Two hand-turned screws on a small clamp-on door jig are carried by this piece, which closes the top of an upright 45 mm wide and 22 mm deep. Taking the upright's front face as datum, an M8 x 1.25 clamp screw stands 13.5 mm in front and thrusts the piece upward with 800 N; its thread ends 1.5 mm short of a 10 mm collar that must be able to seat on top. A rotating 8 mm lifting shank hangs 14 mm behind the datum by another 10 mm collar, pulling down with about 175 N and kept by a clip underneath, and level with it the upright has two M6 holes, 15.5 mm to either side and tapped 15 mm deep; 10,000 a year, for damp sites.

The clamp screw thrusts well in front of the upright, so this is a lever prying about its rear edge. Bending peaks at the row of holes 14 mm behind the datum: 800 N x 27.5 mm = 22 N m. In 6063-T6, 8 mm thick, the metal left between the holes sees about 110 MPa. At 5 mm it would yield.

The plate is 45 x 50 mm and overhangs the front by 28 mm. Its underside is bevelled over the front 14 mm, down to a 5 mm nose.

It is sawn from an extruded section, and every hole is worked from above in one set-up. The clamp's hole is tapped M8 and opened to 8.2 mm for the top 1.5 mm, which takes the unthreaded length and lets the collar seat. About five turns of thread remain. The lifting shank turns in a plain 8.2 mm hole. Two 90 degree countersinks sink M6 x 20 screws flush, with 12 mm left in the upright. Anodising protects it from damp.

The part in CadQuery (millimetres):

```python
"""Top plate."""

import cadquery as cq

screw_d = 8
core_drill = 6.8
run_out = 1.5
width = 45
body_depth = 22
overhang, nose_thick, edge_break = 28, 5, 0.2
plate_thick, nose_length = 8, 14  # thicker behind its nose, for the clamp's thread and leverage
clamp_y, lift_y, fixing_x = -13.5, 14, 15.5
countersink_d = 12  # sinks a DIN 965 M6 head flush
lift_hole = 8.2  # bearing of the lift screw
fixing_places = [(-fixing_x, lift_y), (fixing_x, lift_y)]

# The extruded section: flat, with its underside bevelled toward the nose.
plate_section = [
    (-overhang, plate_thick),
    (-overhang, plate_thick - nose_thick),
    (nose_length - overhang, 0),
    (body_depth, 0),
    (body_depth, plate_thick),
]

plate = (
    cq.Workplane("YZ")
    .polyline(plate_section)
    .close()
    .extrude(width / 2, both=True)
    .faces(">Z")
    .edges()
    .chamfer(edge_break)
)

plate = (
    plate.faces(">Z")
    .workplane(origin=(0, 0, plate_thick))
    .pushPoints([(0, clamp_y)])
    .cboreHole(screw_d, lift_hole, run_out)  # lets the screw's collar seat
    .pushPoints([(0, lift_y)])
    .hole(lift_hole)
    .pushPoints(fixing_places)
    .cskHole(core_drill, countersink_d, 90)
)

result = plate
```
